Each motor of our quadcopter stands on a closed pod, so nothing can be screwed from below. Design the piece between them. It is fixed to the motor first, then drawn down by one M4 × 10 screw (head 7 × 1.5 mm), turned with a key through the motor's hollow shaft.

All features count from the motor's axis. Motor: 27.5 mm base with a 10.95 × 0.8 mm pilot; M3 threads on the diagonals, two at 8 mm and two at 9.5 mm radius, for M3 × 5 screws with 5.7 × 1.65 mm heads. Its shaft ends 2.6 mm below the base, and a 7 mm clip sits on it. Pod: flat deck, recess 9.7 × 3 mm with an 8 mm long M4 insert below, and a peg 4.6 × 2.5 mm at 8.7 mm radius. Opposite the peg, leads in a 4.2 mm sleeve go down. A tumble puts 100 N sideways, 17.7 mm above the motor's underside. Outdoors, wet. 1,200 a year.

It is a round piece with two centring diameters, so I turn it from 6061 bar, mill the holes and anodise it against the wet.

The plate is 27.5 mm across and 3.6 mm thick. That leaves 1.8 mm above the M3 heads, which are sunk 1.8 mm from below so that the plate lies flat on the deck. An 11 mm register takes the motor's pilot, and a 9.4 mm spigot enters the pod's recess.

The M4 head sits in a 7.6 mm pocket that reaches into the spigot, 4.7 mm below the motor. Its top is then 0.6 mm clear of the shaft, and the clip turns free. In a tumble, 100 N × 21.3 mm over the 13.75 mm edge pulls 155 N on the screw. The 1.5 mm floor under the head sees 5 MPa in shear.

Four 5 mm holes at 8.7 mm radius are alike: one takes the leads, the opposite one the peg, so the leads can go down through any of them.

The model, in CadQuery:

```python
"""Motor seat. It lies flat on the pod's deck. One screw, shut in under the motor and turned through the hollow shaft, draws it down."""

import math
import cadquery as cq

M3_CLEAR = 3.4
M4_CLEAR = 4.3
BASE_D = 27.5
SEAT_T, SEAT_REGISTER_D, SEAT_REGISTER_H, SEAT_SPIGOT_D, SEAT_SPIGOT_H = 3.6, 11, 1.2, 9.4, 2.6
SEAT_POCKET_D, SEAT_POCKET_H, SEAT_WAY_D, SEAT_SINK_D, SEAT_SINK_H = 7.6, 4.7, 5, 6, 1.8
LEAD_R = 8.7
MOTOR_HOLES = [(r * math.cos(math.radians(a)), r * math.sin(math.radians(a))) for r, a in ((8, 45), (9.5, 135), (8, 225), (9.5, 315))]  # M3 cross, 16 and 19
LEAD_IN = 0.3


def turned(points):
    """The half section of a round piece, from (radius, height) points."""
    return cq.Workplane("XZ").polyline(points).close()


c, rim, spigot, register, end = LEAD_IN, BASE_D / 2, SEAT_SPIGOT_D / 2, SEAT_REGISTER_D / 2, -SEAT_T - SEAT_SPIGOT_H
seat = turned([(register + c, 0), (rim - c, 0), (rim, -c), (rim, -SEAT_T), (spigot, -SEAT_T), (spigot, end + c), (spigot - c, end), (M4_CLEAR / 2, end),
               (M4_CLEAR / 2, -SEAT_POCKET_H), (SEAT_POCKET_D / 2, -SEAT_POCKET_H), (SEAT_POCKET_D / 2, -SEAT_REGISTER_H), (register, -SEAT_REGISTER_H), (register, -c)])
seat = seat.revolve(360, (0, 0, 0), (0, 1, 0))
seat = (
    seat.copyWorkplane(cq.Workplane("XY", origin=(0, 0, -SEAT_T)))
    .pushPoints(MOTOR_HOLES)
    .circle(SEAT_SINK_D / 2)
    .cutBlind(SEAT_SINK_H)
)
seat = seat.copyWorkplane(cq.Workplane("XY")).pushPoints(MOTOR_HOLES).hole(M3_CLEAR)
# Any of the four ways takes the leads, and the opposite one the pod's peg
seat = seat.copyWorkplane(cq.Workplane("XY")).polarArray(LEAD_R, 0, 360, 4).hole(SEAT_WAY_D)

result = seat
```
